In a robot's wrist, a strain wave gear comes without a case. A housing must centre the output bearing on the gear and leave its flexing cup free. Depths are forward from the front face of the gear's ring.

- Ring: Ø55 outside, spigot Ø38 × 2 forward, six M3 clamping screws on Ø49.
- The cup is Ø36 as far as 9.3, with a Ø24 boss on to 11.5, and flexes as it turns.
- Crossed roller bearing 25 × 41 × 8, with its rear face at 14.5. A nose cap centres on its front 2.6 mm and presses its outer ring home, so 0.4 mm must stay open between cap and housing.
- A lock ring, Ø31, turns just behind the bearing.
- The housing slides into a Ø55 bore.
- Peak load on the bearing: 330 N and 22 N m tilting.
- Grease inside. 1,000 a year.

The bearing must run true to the gear, so the housing is a turned sleeve of 6061 with the gear's seat at one end and the bearing's at the other, both held to H7. That governs their size alone, so the drawing must also hold the run-out of the bearing's seat to the gear's, to 0.02 mm.

From the rear, a Ø38 bore takes the ring's spigot and runs on to 12 mm. It clears the cup by 1 mm all round and by 2.7 mm at the end of its Ø36. A lip of Ø36, 2.5 mm thick, follows as the bearing's shoulder. It backs the outer ring only, and the lock ring turns inside it with 2.5 mm to spare.

The Ø41 seat is 5 mm deep, so 3 mm of the bearing stands out: 2.6 mm for the nose cap to centre on, and the 0.4 mm gap that lets the cap press the bearing and not the sleeve. Outside, the sleeve is 0.04 mm under the bore. The six clamping screws pass through the wall with 2.3 mm of metal left toward the bearing, so no screws of its own are needed. The rear joint is a flat face, which can take sealant.

The model, in CadQuery:

```python
"""J6 gear housing. Centres on the J6 reducer's ring, makes room for its cup, and seats the crossed roller bearing. Its joint with the ring takes flange sealant.
Z runs forward, and the front face of the ring is at z = 46."""

import cadquery as cq

CLEAR = {2.5: 2.7, 3: 3.4, 4: 4.5, 5: 5.5, 6: 6.6, 8: 9, 10: 12}
LEAD_IN = 0.5
SLIP = 0.04  # comes off a spigot that slides into its bore


class J6:
    seat, plate, ring = 36, 4, 6
    body, length = 55, 25.5
    pcd, screws = 49, 6
    spigot, cup_l = 38, 17.5


class CROSSED:  # the crossed roller bearing 25 x 41 x 8 of J6
    bearing, x, outer_shoulder = 41, 60.5, 36


J6_BACK = J6.seat + J6.plate
J6_FRONT = J6_BACK + J6.length
J6_CUP_END = J6_BACK + J6.cup_l
GEAR_BACK = J6_BACK + J6.ring
GEAR_BORES = [(J6.spigot, J6_CUP_END + 0.5), (CROSSED.outer_shoulder, CROSSED.x), (CROSSED.bearing, J6_FRONT)]  # diameter and front end of each

r = (J6.body - SLIP) / 2
housing = cq.Workplane("XY", origin=(0, 0, GEAR_BACK)).circle(r).extrude(J6_FRONT - GEAR_BACK)

# the bores follow each other from back to front
start = GEAR_BACK
for d, end in GEAR_BORES:
    housing = housing.cut(cq.Workplane("XY", origin=(0, 0, start)).circle(d / 2).extrude(end - start))
    start = end

# lead-ins: both edges of the back face, and the bearing's bore
housing = housing.faces("<Z").edges().chamfer(LEAD_IN)
housing = housing.faces(">Z").edges(cq.selectors.RadiusNthSelector(0)).chamfer(LEAD_IN)

screw_holes = (
    cq.Workplane("XY", origin=(0, 0, GEAR_BACK))
    .polarArray(J6.pcd / 2, 30, 360, J6.screws)
    .circle(CLEAR[3] / 2)
    .extrude(J6_FRONT - GEAR_BACK)
)

result = housing.cut(screw_holes)
```
